- This ring holds two groups of stators apart in a vacuum pump and lets gas from a side port reach the rotor between them: 80 l/s of nitrogen or more.
- Measure heights from the top of the ring below. That ring ends in a step 118 mm across and 1.5 mm high, with stator halves 0.3 mm thick lying on it, 117.9 mm across.
- The next stator halves lie at 51 mm, held to 0.02 mm. The ring above them has a skirt of 118.05 mm bore that reaches down to 49.8 mm.
- Sleeve outside: 122 mm bore. Its port is 87 mm wide and 36 mm high, centred at 29 mm.
- Rotor inside: 112 mm across.
- Nothing sets the ring's angle to the port.
- An O-ring presses the stack from above. The sleeve contains a seized rotor.
- High vacuum, baked at 80 °C. Make 2,000 a year.

Gas must pass through this ring while the stators above stand on it. I turn it from 6061-T6 tube and mill four windows, each 78 mm wide and as high as the port.

Four posts remain, about 11 mm wide outside. They stand 90 degrees apart and the port spans about 91, so one post, or the edges of two, covers it at any angle. The loss stays near 11 mm, and the fitter need not line the ring up. About 7.6 × 3.6 = 27 cm² is left, which admits 27 × 11.8 = 320 l/s against the 80 asked for.

The body is 50.7 mm high, which with the 0.3 mm sheet gives the 51 mm. A skirt of 118.05 mm bore slips over the step below and shuts the stator halves in. The top has the same 118 mm step for the next ring.

Outside, 121.9 mm leaves 0.05 mm a side in the sleeve. The 114 mm bore clears the rotor by 1 mm.

The part in FreeCAD (millimetres):

```python
"""Window spacer. z = 0 is its seat on the stator halves, 0.3 mm above the top of the ring below."""

import FreeCAD as App
import Part
from FreeCAD import Vector

BASE_H = 52.5
FLANGE_T = 9.5
SPIGOT_H = 8
FLANGE_H = FLANGE_T + SPIGOT_H
SLEEVE_Z, STACK_Z = BASE_H + FLANGE_T, BASE_H + FLANGE_H
WINDOW_Z = 80
WINDOW_H = 36
BORE_R, RING_BORE_R = 61, 57
RING_R = BORE_R - 0.05
NEST_R, NEST_BORE_R, NEST_H, NEST_LAP, NEST_LEAD = 59, 59.025, 1.5, 1.2, 0.3  # each ring's skirt centres on the step below
CHANNELS = ((0.8, 1), (1.2, 1.5), (2, 2.5))  # depth of the spirals under and over each disc
DISC_T = 2.5
DRAG_WEB = 1.5
DRAG_GAP, GAP_OVER = 0.3, 0.4  # at rest; a running disc lifts
DISC_ROOM_H = DRAG_GAP + DISC_T + GAP_OVER
TOP_CHANNELS = [under for under, _ in CHANNELS[1:]] + [0]
DRAG_H = [DISC_ROOM_H + over + DRAG_WEB + top for (_, over), top in zip(CHANNELS, TOP_CHANNELS)]
DRAG_Z = [sum(DRAG_H[:i]) for i in range(len(DRAG_H) + 1)]
SHEET = 0.3
FIRST_PITCH, STAGE_PITCH, WINDOW_PITCH, UPPER_PITCH = 10, 11, 51, 14  # each ring and drag stator holds its height to 0.02
PITCHES = (FIRST_PITCH, STAGE_PITCH, WINDOW_PITCH, STAGE_PITCH, STAGE_PITCH, UPPER_PITCH)
SEATS = [DRAG_Z[-1] - SHEET + sum(PITCHES[:i + 1]) for i in range(len(PITCHES))]  # under each stator
SPACER_WINDOWS, SPACER_WINDOW_W, SPACER_CORNER = 4, 78, 5
SPACER_WINDOW_Z = SLEEVE_Z + WINDOW_Z - STACK_Z - SEATS[1] - SHEET


def turned(section):
    points = [Vector(r, 0, z) for r, z in section]
    face = Part.Face(Part.makePolygon(points + points[:1]))
    return face.revolve(Vector(0, 0, 0), Vector(0, 0, 1), 360)


def nest_inside(height, held):
    """The bore of a stack ring, from the mouth of its skirt; held is the height of the stators that the skirt surrounds."""
    mouth = -held - NEST_LAP
    return [(NEST_BORE_R + NEST_LEAD, mouth), (NEST_BORE_R, mouth + NEST_LEAD), (NEST_BORE_R, 0), (RING_BORE_R, 0), (RING_BORE_R, height)]


def stack_ring(height, held=SHEET, step_r=NEST_R):
    return turned([*nest_inside(height, held), (step_r, height), (step_r, height - NEST_H), (RING_R, height - NEST_H),
                   (RING_R, -held - NEST_LAP)])


def make_spacer(pitch):
    return stack_ring(pitch - SHEET)


window = Part.makeBox(BORE_R, SPACER_WINDOW_W, WINDOW_H,
                      Vector(0, -SPACER_WINDOW_W / 2, SPACER_WINDOW_Z - WINDOW_H / 2))
window = window.makeFillet(SPACER_CORNER, [e for e in window.Edges if e.BoundBox.XLength > BORE_R / 2])

spacer = make_spacer(WINDOW_PITCH)
for i in range(SPACER_WINDOWS):
    spacer = spacer.cut(window.rotated(Vector(0, 0, 0), Vector(0, 0, 1), i * 360 / SPACER_WINDOWS))

result = spacer.removeSplitter()
Part.show(result)
```
